Please design the piece that ties a fan tray's front wall to its side runner, so that the handle's load reaches the runner. Both are 1 mm galvanised steel and don't touch each other. In mm: x from the runner's inner face, y back from the wall's rear face, z up from the tray's lower edge.

The handle's M3 screws pass at x = 22.5 and 61.5, z = 20, with 7 mm washers on your part. A 4.4 light pipe passes at x = 42, z = 27. The tray's inner faces lie at x = 82, z = 4 and z = 44, with 1 mm radii where they meet the wall. A circuit board at z = 37.4 to 39 starts at y = 2.8 and x = 3; from y = 18.8 it widens to x = 1. The first fan starts at y = 18.3.

The pull is 60 N. Carrying the tray level adds 2.2 N·m. We build 4,000 a year, for indoor use.

An angle with one bend does this: a long leg behind the wall and a short one along the runner. Pre-galvanised steel of 1.5 mm spot-welds to both and backs the thinner wall under the handle's screws. It is laser-cut, bent and deburred.

The long leg reaches x = 80 and runs from z = 6 to 42, so it lies flat without riding up on the tray's bend radii. The short leg ends at y = 16.8, which leaves 1.5 mm to the fan and 2 mm to the board's wider part. The board's front edge clears the long leg by 1.3 mm.

The screw holes are 4 mm. That leaves the M3 screws room for welding errors, and the 7 mm washers still cover them. The light pipe gets a 6 mm hole, 0.8 mm clear all round. Free corners are rounded to 1.5 mm.

CAD program (CadQuery, mm):

```python
"""Corner bracket.

x = 0 is the light pipe's axis, 42 mm from the runner's inner face;
y = 0 lies 2.2 mm in front of the wall's rear face; z is as in the brief.
"""

import cadquery as cq

PLATE_T = 1.2
PLATE_R = 1.5
LAMP_Z = 27
HANDLE_SPAN = 39
HANDLE_Z = 20
HANDLE_AT = [(side * HANDLE_SPAN / 2, HANDLE_Z) for side in (-1, 1)]
SHEET_T = 1
PANEL_W = 86
COLLAR_END = 19
WING_Z1 = 42
WALL_BACK = PLATE_T + SHEET_T
BRACKET_T, BRACKET_R, BRACKET_X1, BRACKET_Z0, BRACKET_HOLE = 1.5, 1.5, 38, 6, 4
BRACKET_X0, BRACKET_BACK = SHEET_T - PANEL_W / 2, WALL_BACK + BRACKET_T
PIPE_HOLE = 6


def wall_holes(screw_hole):
    """For the handle's screws and the light pipe."""
    return (
        cq.Workplane("XZ")
        .pushPoints(HANDLE_AT)
        .circle(screw_hole / 2)
        .pushPoints([(0, LAMP_Z)])
        .circle(PIPE_HOLE / 2)
    )


leg_inside = BRACKET_X0 + BRACKET_T
bracket = (
    cq.Workplane("XY", origin=(0, 0, BRACKET_Z0))
    .polyline([
        (BRACKET_X0, WALL_BACK),
        (BRACKET_X1, WALL_BACK),
        (BRACKET_X1, BRACKET_BACK),
        (leg_inside, BRACKET_BACK),
        (leg_inside, COLLAR_END),
        (BRACKET_X0, COLLAR_END),
    ])
    .close()
    .extrude(WING_Z1 - BRACKET_Z0)
)
# the bend, outside and inside
bracket = bracket.edges("|Z").edges("<Y").edges("<X").fillet(BRACKET_R + BRACKET_T)
bracket = (
    bracket.edges("|Z")
    .edges(cq.selectors.NearestToPointSelector((leg_inside, BRACKET_BACK, (BRACKET_Z0 + WING_Z1) / 2)))
    .fillet(BRACKET_R)
)
# the free corners of both legs
bracket = bracket.edges("(|X and >Y) or (|Y and >X)").fillet(PLATE_R)
bracket = bracket.cut(wall_holes(BRACKET_HOLE).extrude(-BRACKET_BACK))

result = bracket
```
